This closes a wing servo's gear end. Datum: output axis, x toward the motor, z up from the case joint.
- Joint outline: 30 x 10 mm, R1.5 corners, starting at x -6.5.
- Bearing: 8 x 2 mm, top at z 7.6, 252 N radial. A 4.8 mm spline passes through.
- Hold two gear pins: 1.08 mm at x 11.1, ending at z 4.8; 1.48 mm at x 6, ending at z 7.5. Gears on them end at z 2.3 and 5.5.
- Clear a 9 mm gear on the datum axis to z 5.35, 7.9 mm wheels on the pins to z 2.15, and a 4.1 mm pinion at x 6 to z 5.4.
- Fit two spigots: 9.14 mm round on the datum axis, 2.15 mm high; 8.94 mm wide, round-ended at x 21.5, 1.3 mm high (2.25 with its screw).
- Clamping: four M1.6 screws, x -5 and 22, y ±3.5; heads below z 8.
- Frame screws: 2.2 mm, along y, at x -9.5 and 26.5, z 4.
- 3,000 a year.

The 9 mm gear leaves almost nothing of a 10 mm case. A 9.2 mm room gives it 0.1 mm all round and leaves walls of 0.4 mm, so I mill the cover from 6061-T6, which is stiff enough to hold the bearing and pins in place.

The bearing seat is 7.99 mm, a 0.01 mm press. Above it a 6.5 mm relief, 0.1 mm deep, keeps the cover off the inner ring, and a 5.4 mm hole passes the spline. The pin holes are 0.015 mm under the pins and blind, so the pins are pressed to a known depth. Seat and holes are cut in one clamping, since they set the gear centres.

The screw heads sink into corner recesses 1 mm deep, 0.4 mm from the bearing seat. Lugs 2 mm thick take the frame screws in slots of 2.5 x 5.6 mm, which allow adjustment along the shaft. A pocket over the motor saves mass and leaves a 1 mm roof.

The model, in CadQuery:

```python
"""Top cover. X runs from the middle of the case's length, Z from the bottom of the whole case:
the brief's datum, the output axis at the joint, lies at x = -8.5, z = 28."""

import math
import cadquery as cq

LENGTH, THICK, HEIGHT = 30, 10, 36
CORNER_R = 1.5
UPPER_JOINT = 28
LUG_OUT, LUG_T, LUG_R, LUG_SLOT_W = 6, 2, 2, 2.5
SIDE_SLOT_X, SIDE_SLOT_L = (LENGTH + LUG_OUT) / 2, 5.6
SIDE_LUG_Z = (UPPER_JOINT + HEIGHT) / 2
SCREW_X, SCREW_Y = 13.5, 3.5
SCREWS = [(sx * SCREW_X, sy * SCREW_Y) for sx, sy in ((-1, -1), (1, -1), (1, 1), (-1, 1))]
RECESS, RECESS_R, RECESS_DEPTH = 3.2, 1.7, 1
SHAFT_HOLE, EDGE_BREAK = 5.4, 0.1
OUTPUT_X = -8.5
MOTOR_X = 7
SCREW_HOLE = 1.7
LEAD_IN = 0.3
THIN_WALL_LEAD_IN = 0.15
MESHES = {
    1: dict(face=0.45, centres=4.4),  # motor pinion to gear 1
    2: dict(face=0.55, centres=5.1),  # gear 1 to gear 2
    3: dict(face=1.05, centres=5.1),  # gear 2 to gear 3
    4: dict(face=1.75, centres=5.1),  # pinion 3 to gear 4
    5: dict(face=3.05, centres=6),  # pinion 4 to the output gear
}
PIN_A_X, PIN_B_X = MOTOR_X - MESHES[1]["centres"], OUTPUT_X + MESHES[5]["centres"]
BORE_A, PIN_A_L, PIN_A_Z = 1.1, 8, 24.8
BORE_B, PIN_B_L, PIN_B_Z = 1.5, 11, 24.5
RUNNING_PLAY = 0.02
PIN_PRESS = 0.015
PIN_A_D, PIN_B_D = BORE_A - RUNNING_PLAY, BORE_B - RUNNING_PLAY
GEAR_BORE = {1: BORE_A, 2: BORE_B, 3: BORE_A, 4: BORE_B}
DECK = 25.75
WHEEL_GAP = 0.15
GEAR_FLOAT = 0.05
WHEEL_Z = {k: DECK + WHEEL_GAP + sum(MESHES[j]["face"] + WHEEL_GAP for j in range(1, k)) for k in MESHES}
WHEEL_TOP = {k: WHEEL_Z[k] + MESHES[k]["face"] for k in MESHES}
GEAR_TOP = {k: WHEEL_TOP[k + 1] + WHEEL_GAP for k in GEAR_BORE}
UPPER_OD = 8
UPPER_W = 2
UPPER_Z = 33.6
SEAT_PRESS = 0.01
UPPER_SEAT_D = UPPER_OD - SEAT_PRESS
GEAR_ROOM_W, GEAR_ROOM_TOP = 9, GEAR_TOP[3] + GEAR_FLOAT
OUTPUT_ROOM_D, OUTPUT_ROOM_TOP, PINION_ROOM_D = 9.2, GEAR_TOP[4] + GEAR_FLOAT, 5
UPPER_SEAT_TOP = UPPER_Z + UPPER_W
RELIEF_D, RELIEF_DEPTH = 6.5, 0.1  # keeps the cover off the inner ring
LIGHTENING_X, LIGHTENING_L, LIGHTENING_W, ROOF = 8, 7.6, 7.4, 1
POCKET_R = 2.1
BLEND_R = 0.5
ON_FLOOR = (True, True, False)


def level(z, x=0):
    return cq.Workplane("XY", origin=(x, 0, z))


def gear_room_outline(z, grow=0):
    """The slot for the gears, widened round the output gear."""
    half, r = GEAR_ROOM_W / 2 + grow, OUTPUT_ROOM_D / 2 + grow
    neck = OUTPUT_X + math.sqrt(r**2 - half**2)
    return (
        level(z)
        .moveTo(neck, -half)
        .lineTo(-OUTPUT_X, -half)
        .threePointArc((-OUTPUT_X + half, 0), (-OUTPUT_X, half))
        .lineTo(neck, half)
        .threePointArc((OUTPUT_X - r, 0), (neck, -half))
        .close()
    )


def bore(x, d, start, end):
    """A blind bore on the mid-plane that opens downward at start, with its lead-in chamfer."""
    return (
        cq.Workplane("XZ", origin=(x, 0, 0))
        .polyline([(0, start), (d / 2 + LEAD_IN, start), (d / 2, start + LEAD_IN), (d / 2, end), (0, end)])
        .close()
        .revolve(360, (0, 0), (0, 1))
    )


cover = level(UPPER_JOINT).box(LENGTH, THICK, HEIGHT - UPPER_JOINT, centered=ON_FLOOR).edges("|Z").fillet(CORNER_R)

# Side lugs with their slots
lugs = (
    level(SIDE_LUG_Z)
    .box(LENGTH + 2 * LUG_OUT, LUG_T, HEIGHT - UPPER_JOINT)
    .edges("|Y")
    .fillet(LUG_R)
)
slots = (
    cq.Workplane("XZ")
    .pushPoints([(-SIDE_SLOT_X, SIDE_LUG_Z), (SIDE_SLOT_X, SIDE_LUG_Z)])
    .slot2D(SIDE_SLOT_L, LUG_SLOT_W, 90)
    .extrude(LUG_T, both=True)
)
cover = cover.union(lugs).cut(slots)

# Screw recesses and holes
# The seat of each screw head runs out through the corner of the case.
recesses = (
    level(HEIGHT - RECESS_DEPTH)
    .rect(LENGTH, THICK, forConstruction=True)
    .vertices()
    .rect(2 * RECESS, 2 * RECESS)
    .extrude(RECESS_DEPTH)
    .edges("|Z")
    .fillet(RECESS_R)
)
screw_holes = level(UPPER_JOINT).pushPoints(SCREWS).circle(SCREW_HOLE / 2).extrude(HEIGHT - UPPER_JOINT)
cover = cover.cut(recesses).cut(screw_holes)

# Broken edge along each broad face
cover = cover.edges("|X").edges(">Z").edges("<Y or >Y").chamfer(EDGE_BREAK)

# Rooms for the gears
gear_room = gear_room_outline(UPPER_JOINT).extrude(GEAR_ROOM_TOP - UPPER_JOINT)
output_room = (
    level(UPPER_JOINT)
    .moveTo(OUTPUT_X, 0)
    .circle(OUTPUT_ROOM_D / 2)
    .extrude(OUTPUT_ROOM_TOP - UPPER_JOINT)
    .moveTo(PIN_B_X, 0)
    .circle(PINION_ROOM_D / 2)
    .extrude(OUTPUT_ROOM_TOP - UPPER_JOINT)
    .edges("|Z")
    .filter(lambda e: abs(e.Center().y) > PINION_ROOM_D / 4)
    .fillet(BLEND_R)
)
lightening = (
    level(UPPER_JOINT, LIGHTENING_X)
    .box(LIGHTENING_L, LIGHTENING_W, HEIGHT - ROOF - UPPER_JOINT, centered=ON_FLOOR)
    .edges("|Z")
    .fillet(POCKET_R)
)
funnel = cq.Solid.makeLoft(
    [
        gear_room_outline(UPPER_JOINT + THIN_WALL_LEAD_IN).val(),
        gear_room_outline(UPPER_JOINT, THIN_WALL_LEAD_IN).val(),
    ]
)
cover = cover.cut(gear_room).cut(output_room).cut(lightening).cut(cq.Workplane(obj=funnel))

# Bearing seat, relief and shaft hole
seat = UPPER_SEAT_TOP - OUTPUT_ROOM_TOP
cover = (
    cover.cut(bore(OUTPUT_X, UPPER_SEAT_D, OUTPUT_ROOM_TOP, UPPER_SEAT_TOP))
    .cut(level(OUTPUT_ROOM_TOP, OUTPUT_X).circle(RELIEF_D / 2).extrude(seat + RELIEF_DEPTH))
    .cut(level(OUTPUT_ROOM_TOP, OUTPUT_X).circle(SHAFT_HOLE / 2).extrude(HEIGHT - OUTPUT_ROOM_TOP))
)

# Blind holes, next to the loaded pinions; the gear pins are pressed down to their flat bottoms
cover = cover.cut(bore(PIN_A_X, PIN_A_D - PIN_PRESS, GEAR_ROOM_TOP, PIN_A_Z + PIN_A_L))
cover = cover.cut(bore(PIN_B_X, PIN_B_D - PIN_PRESS, OUTPUT_ROOM_TOP, PIN_B_Z + PIN_B_L))

result = cover
```
